- Fixed half of a brushless outrunner motor that drives a small quadcopter's propeller directly.
- Datum: the foot, on a flat arm; heights count up the shaft.
- Arm screws: four M3 from below, one pair 16 mm apart and the other 19 mm, crossed at 45° to the arm. They reach 4 mm above the foot.
- Bearings 4 × 9 × 4 mm, at heights 3 to 7 and 23 to 27.
- Wound stator: bore 11.04 mm, height 14 to 20, bonded on. Its wires hang down to 11.5 and three 1.6 mm leads must get out sideways, along the arm.
- The spinning bell, 28 mm outside, starts at height 11. Its shaft collar passes at 27.5.
- Loads: 10 N of thrust pulling the shaft upward through the lower bearing; 0.12 N m of torque on the stator.
- Outdoor dust; heat from the winding. 6,000 a year.

Both bearings and the stator have to share one axis, so a single turned piece carries all three. I choose 6061-T6, which is light and leads the winding's heat down to the foot.

A central tube has a 9 mm seat at each end, bored 0.01 mm tight, and an 8 mm bore between. The upward thrust lands on the lower shoulder: 10 N on 13 mm² is under 1 MPa. The tube is 12 mm outside up to height 14 and 11 mm above, so the stator slides on and stops at the right height. Its glue sees about 0.1 MPa from the torque.

The floor is 3.5 mm thick, which gives the M3 screws their thread. A 1 mm wall, 27 mm outside, shields the leads and ends at 10.5, half a millimetre under the bell.

Milling then adds four slots in the wall, 15.5 × 3.8 mm. The leads leave through one, and the others let air in. Four 5 mm holes between the screws lighten the floor.

The model, in build123d:

```python
"""Motor base."""

from math import cos, radians, sin
from build123d import *

MOUNT_SHORT, MOUNT_LONG = 16, 19  # motor screws: the 16 x 19 pattern of 22xx motors
BASE_D, BASE_FOOT_D, BASE_TAPER_H, BASE_H, BASE_BORE, BASE_FLOOR = 27, 25, 3.5, 10.5, 25, 3.5
BASE_WINDOW, BASE_WINDOW_Z, BASE_WINDOWS = (15.5, 3.8), 7.3, 4
BASE_POCKET_D, BASE_POCKET_R = 5, 9
TUBE_FOOT_D, TUBE_D, TUBE_TOP, TUBE_BORE = 12, 11, 27, 8
BEARING_D = 9
BEARING_W = 4
LOWER_BEARING_Z = 3
UPPER_BEARING_Z = TUBE_TOP - BEARING_W
LEAD_IN = 0.3
STATOR_Z = 14
BEARING_PRESS = 0.01


def polar(r, angle):
    return r * cos(radians(angle)), r * sin(radians(angle))


MOUNT_HOLES = [polar(d / 2, 45 + 90 * k) for k, d in enumerate((MOUNT_SHORT, MOUNT_LONG) * 2)]


def half_section(*points):
    """The half section (radius, height) of a turned piece."""
    with BuildSketch(Plane.XZ) as sketch:
        with BuildLine():
            Polyline(*points, close=True)
        make_face()
    return sketch.sketch


seat, c = (BEARING_D - BEARING_PRESS) / 2, LEAD_IN
with BuildPart() as base:
    revolve(half_section(
        (seat + c, 0), (BASE_FOOT_D / 2, 0), (BASE_D / 2, BASE_TAPER_H), (BASE_D / 2, BASE_H), (BASE_BORE / 2, BASE_H), (BASE_BORE / 2, BASE_FLOOR),
        (TUBE_FOOT_D / 2, BASE_FLOOR), (TUBE_FOOT_D / 2, STATOR_Z), (TUBE_D / 2, STATOR_Z), (TUBE_D / 2, TUBE_TOP - c), (TUBE_D / 2 - c, TUBE_TOP),
        (seat + c, TUBE_TOP), (seat, TUBE_TOP - c), (seat, UPPER_BEARING_Z), (TUBE_BORE / 2, UPPER_BEARING_Z),
        (TUBE_BORE / 2, LOWER_BEARING_Z + BEARING_W), (seat, LOWER_BEARING_Z + BEARING_W), (seat, c)), Axis.Z)
    with BuildSketch():
        with Locations(*MOUNT_HOLES):  # tapped M3
            Circle(1.5)
        with PolarLocations(BASE_POCKET_R, BASE_WINDOWS):
            Circle(BASE_POCKET_D / 2)
    extrude(amount=BASE_FLOOR, mode=Mode.SUBTRACT)
    with BuildSketch(*[Plane.YZ.rotated((0, 0, 360 / BASE_WINDOWS * k)).offset(BASE_POCKET_R) for k in range(BASE_WINDOWS)]):
        with Locations((0, BASE_WINDOW_Z)):
            SlotOverall(*BASE_WINDOW)
    extrude(amount=BASE_D / 2, mode=Mode.SUBTRACT)

result = base.part
```
